A removable panel on a generator's enclosure locates on a steel pin. This part carries the pin on a frame of 1.52 mm sheet.

Positions are from the pin's axis:
- Two M6 studs stand out of the sheet 20 mm behind it, 11.5 mm above and below.
- The sheet's front fold ends, and its flat begins, 11.5 mm in front of it.
- The pin has a 6 mm shank below an 8 mm shoulder. Its tail is upset into a 90 degree countersink 9 mm across, and nothing may stand out toward the sheet.
- The panel can load the pin with 100 N downward, 32 mm out from this part.

Output is 40,000 a year. The place is damp, behind the panel.

The pin can't be set in the frame itself: its countersink is 1.5 mm deep and the sheet only 1.52. A plate of 3.04 mm leaves 1.54 mm of straight hole for the shank.

I blank it from DC01, with the holes pierced and the countersink formed in the same progressive die, then tumble and zinc plate it. The countersink is on the side toward the sheet, so the upset tail ends flush and the plate lies flat.

The plate is 42 mm square. It reaches 11 mm in front of the pin, just short of the fold, and 11 mm behind the studs, so flange nuts 14.2 mm across sit wholly on it. The stud holes are 6.6 mm.

The load twists the plate by 100 x 32 = 3200 N mm. Across the stud holes 28.8 mm of width is left, so the stress is 3 x 3200 / (28.8 x 3.04²) = 36 MPa, which is low for this steel.

CAD program (CadQuery, mm):

```python
"""Pin plate."""

import cadquery as cq

GAUGE_11 = 3.04
PIN_BOLTS = ((20, -11.5), (20, 11.5))
RIVET_SHANK = 6
PIN_SINK = 9
CLEARANCE = {2.9: 3.2, 3: 3.2, 4: 4.5, 5: 5.5, 6: 6.6, 8: 9, 10: 11}

plate = (
    cq.Workplane("YZ")
    .moveTo(10, 0)
    .rect(42, 42)
    .extrude(GAUGE_11)
    .edges("|X")
    .fillet(3)
)

plate = (
    plate.copyWorkplane(cq.Workplane("YZ", origin=(GAUGE_11, 0, 0)))
    .pushPoints(PIN_BOLTS)
    .hole(CLEARANCE[6])
)

plate = (
    plate.copyWorkplane(cq.Workplane("ZY"))
    .pushPoints([(0, 0)])
    .cskHole(RIVET_SHANK, PIN_SINK, 90)
)

result = plate
```
